- Dark lower band on the starboard flank of a floating pool robot. It continues the painted side cover downward and takes scuffs when the robot is set on paving.
- Datum: centreline, x forward, z up from the keels, in mm.
- It is fixed behind the cover's lower edge. The cover is ASA, 2.5 mm thick. Its edge runs through z 29 at x 190 and 84, z 59 at x 44, z 58 at x -102, and z 29 at x -140 and -208, with rounded bends.
- The flank's outer surface lies 170.5 from the centreline at z 112 and 168.5 at z 20 for x -198. The same pair is 200 and 193 at x 48.
- A float stands close behind, so depth is scarce. Its side comes nearest at about x 30, z 65, where it lies 190.8 from the centreline.
- Sun, chlorinated water. 20,000 a year.

The strip has to join a wavy edge, look deliberate when scratched, and stay thin. I mould it in black ASA, coloured right through, so a scuff shows no other colour. ASA also welds to a cover of the same plastic, which needs no screws in the little depth there is.

The base is about 1.5 mm thick and follows the flank just behind the cover's inner face. It laps 7 mm up behind the cover's edge, and that lap is the weld area. Below the edge, ribs 4.2 mm high at a pitch of 6.5 mm repeat the wave. There are six at the hump and two at the low ends. They stand about 2 mm off the base and stop 0.5 mm short of the cover's outer surface. The lower edge is straight at z 18, clear of flat ground.

The float sets the base's thickness, at the front of the hump. Near x 30 and z 65 the flank's surface lies 195.3 from the centreline. A 2 mm base would put the strip's back 4.5 mm further in, at 190.8, which is where the float's side is. With 1.5 mm the back lies 4 mm in, at 191.3, which leaves 0.5 mm for the mouldings' tolerances.

The part in build123d (millimetres):

```python
"""Starboard rub strip."""

import functools
import math
from build123d import *

WALL = 2.5
DECK_R, DECK_X, DECK_Z = 2330, -200, 207.5
HULL = [(-280, 116, 12, 153, 153), (-198, 128, 14, 170.5, 168.5), (-116, 138.5, 17, 183.5, 179.5), (-34, 148, 21, 192.5, 187.5),
        (48, 156, 24, 200, 193), (130, 160, 26, 205.5, 195), (212, 159, 27, 210.5, 195), (294, 154, 27, 215, 193)]
CHINE_Z, CHINE_R, FOOT_Z, HOLLOW, HOLLOW_R = 112, 18, 20, 2.5, 150
CROWN_Y, CROWN = 100, 1.2  # the top strip falls outward from here by this angle
WAVE = [(190, 29, 20), (84, 29, 90), (44, 59, 70), (-102, 58, 35), (-140, 29, 35), (-208, 29, 15)]
STRIP_LOW, STRIP_LAP, STRIP_RIBS, STRIP_PITCH, STRIP_RIB = 18, 7, 6, 6.5, 4.2


def tan(degrees):
    return math.tan(math.radians(degrees))


def deck_z(x):
    return DECK_Z - DECK_R + math.sqrt(DECK_R ** 2 - (x - DECK_X) ** 2)


def oblong(u0, u1, v0, v1, r=0):
    return [(u0, v0, r), (u1, v0, r), (u1, v1, r), (u0, v1, r)]


def bends(corners):
    """Each corner with its ways in and out, its turn, and its radius, cut down to what its sides have room for."""
    spots = [Vector(c[0], c[1]) for c in corners]
    sides = [b - a for a, b in zip(spots, spots[1:] + spots[:1])]
    turns = [math.atan2(sides[k - 1].cross(s).Z, sides[k - 1].dot(s)) for k, s in enumerate(sides)]
    radii = [c[2] if len(c) > 2 else 0 for c in corners]
    reach = [r * math.tan(abs(t) / 2) for r, t in zip(radii, turns)]
    room = [min(1, 0.96 * s.length / (reach[k] + reach[(k + 1) % len(sides)] + 1e-9)) for k, s in enumerate(sides)]
    return [(p, sides[k - 1].normalized(), sides[k].normalized(), turns[k], radii[k] * min(room[k - 1], room[k])) for k, p in enumerate(spots)]


def inset(corners, by):
    """The outline moved inward (outward if negative)."""
    rows = bends(corners)
    by *= math.copysign(1, sum(row[3] for row in rows))
    moved = [p + Vector(-(a + b).Y, (a + b).X) * (by / (1 + a.dot(b))) for p, a, b, _, _ in rows]
    return [(q.X, q.Y, r and max(r - by * math.copysign(1, turn), 0.3)) for q, (_, _, _, turn, r) in zip(moved, rows)]


def outline(corners, level, axis="z"):
    """The closed wire at that level along the axis (or at the height that level gives for each x)."""
    def spot(p):
        w = level(p.X) if callable(level) else level
        return {"z": (p.X, p.Y, w), "y": (p.X, w, p.Y), "x": (w, p.X, p.Y)}[axis]
    rows = [(p - a * (t := r * math.tan(abs(turn) / 2)), p + (b - a).normalized() * (r / math.cos(turn / 2) - r) if t else None, p + b * t) for p, a, b, turn, r in bends(corners)]
    edges = []
    for (start, middle, end), after in zip(rows, rows[1:] + rows[:1]):
        if middle is not None:
            edges.append(Edge.make_three_point_arc(spot(start), spot(middle), spot(end)))
        edges.append(Edge.make_spline([spot(end + (after[0] - end) * k / 2) for k in range(3)]) if callable(level) else Edge.make_line(spot(end), spot(after[0])))
    return Wire(edges)


def prism(corners, start, end, draft=0, axis="z"):
    """The outline at start, drawn along the axis to end; its sides lean in by the draft."""
    if draft:
        return Solid.make_loft([outline(corners, start, axis), outline(inset(corners, abs(end - start) * tan(draft)), end, axis)], ruled=True)
    return Solid.extrude(Face(outline(corners, start, axis)), Vector(*(float(axis == a) for a in "xyz")) * (end - start))


def block(x0, x1, y0, y1, z0, z1):
    return prism(oblong(x0, x1, y0, y1), z0, z1)


@functools.cache
def hull(depth):
    """The port side's smooth body, depth under its skin: top strip, shoulder, hollow flank, chine and skirt."""
    sections = []
    for x, shoulder, radius, chine, foot in HULL:
        top = [(y, deck_z(x) - (y - CROWN_Y) * tan(CROWN)) for y in (30, shoulder)]
        waist = (shoulder + 0.6 * (chine - shoulder) - HOLLOW, CHINE_Z + 0.4 * (top[1][1] - CHINE_Z))
        heel = (foot - (chine - foot) * (FOOT_Z + 30) / (CHINE_Z - FOOT_Z), -30)
        corners = inset([top[0], (*top[1], radius), (*waist, HOLLOW_R), (chine, CHINE_Z, CHINE_R), heel, (30, -30)], depth)
        sections.append(outline(corners, x, "x"))
    return Solid.make_loft(sections)


def wave_band(above, below):
    """Side outline between two copies of the cover's wavy edge."""
    line = [(WAVE[0][0] + 20, WAVE[0][1]), *WAVE[1:-1], (WAVE[-1][0] - 20, WAVE[-1][1])]
    return [*((c[0], c[1] + above, *c[2:]) for c in line), *((c[0], c[1] + below, *c[2:]) for c in reversed(line))]


@functools.cache
def make_port_strip():
    limits = prism(oblong(WAVE[-1][0] + 2, WAVE[0][0] - 6, STRIP_LOW, 90, 2), 150, 210, axis="y")
    with BuildPart() as strip:
        add(prism(wave_band(STRIP_LAP, -50), 140, 220, axis="y") & limits & hull(WALL + 0.03))
        ribs = [prism(wave_band(-0.7 - k * STRIP_PITCH, -0.7 - k * STRIP_PITCH - STRIP_RIB), 140, 220, axis="y") for k in range(STRIP_RIBS)]
        add(Compound(ribs) & block(WAVE[-1][0] + 4, WAVE[0][0] - 8, 145, 215, STRIP_LOW + 0.8, 90) & hull(0.5))
        add(hull(WALL + 1.5), mode=Mode.SUBTRACT)  # a 2 mm base would touch the float
    return strip.part


shape = make_port_strip()

result = shape.mirror(Plane.XZ)
```
